This is the fixed pole that attracts the plunger in a circuit breaker's short-circuit magnet, 600,000 of which are made a year for indoor use at -5 to 40 °C. Measured from the underside of the yoke's upper arm, the arm is 1.2 mm thick with a 4.4 mm hole, a tube of 6 mm bore hangs below it on the same axis, and the plunger rests with its top 9 mm down and must rise 3 mm before it strikes this part. A 2 mm striker pin runs up through the middle to a 5.5 mm head that waits 1.4 mm above the datum, and a return spring of 2.7 mm outside diameter, 0.2 mm wire and 7 mm fitted length stands on the plunger round that pin and needs an upper seat.

The plunger's position and stroke put the pole face 9 - 3 = 6 mm below the arm. The rest of the shape comes from holding the part there and letting the pin and spring through.

A 4.46 mm neck presses into the 4.4 mm hole. The body below it is 6.04 mm and grips the tube, so the tube needs no fastening of its own. The shoulder between them bears on the arm and takes the plunger's blow. The neck ends flush with the arm, because the striker's head waits only 0.2 mm above.

The 2.3 mm bore clears the 2 mm pin. From below it opens into a 3 mm pocket, 4 mm deep, whose step seats the spring. With the gap closed the whole spring lies in the pocket, so it does not hold the poles apart. The pocket leaves 28.7 - 7.1 = 21.6 mm² of pole face.

Low-carbon steel carries flux well and keeps little magnetism. It also flows easily, so the part is cold headed and pierced with hardly any waste, then zinc plated.

The model, in OpenSCAD:

```openscad
// Core. Pole face at z = 0; its neck is pressed into the yoke.

$fn = 96;

PLUNGER_SPRING_L = 7;
YOKE_T = 1.2;
TUBE_BORE = 6;
CORE_L = 6;
CORE_NECK = 4.4;
CORE_BORE = 2.3;
CORE_POCKET = 3;
STROKE = 3;
eps = 0.01;

module core() {
    difference() {
        union() {
            cylinder(r = TUBE_BORE / 2 + 0.02, h = CORE_L);
            cylinder(r = CORE_NECK / 2 + 0.03, h = CORE_L + YOKE_T);
        }
        translate([0, 0, -eps])
            cylinder(d = CORE_BORE, h = CORE_L + YOKE_T + 2 * eps);
        translate([0, 0, -eps])
            cylinder(d = CORE_POCKET, h = PLUNGER_SPRING_L - STROKE + eps);
    }
}

core();
```
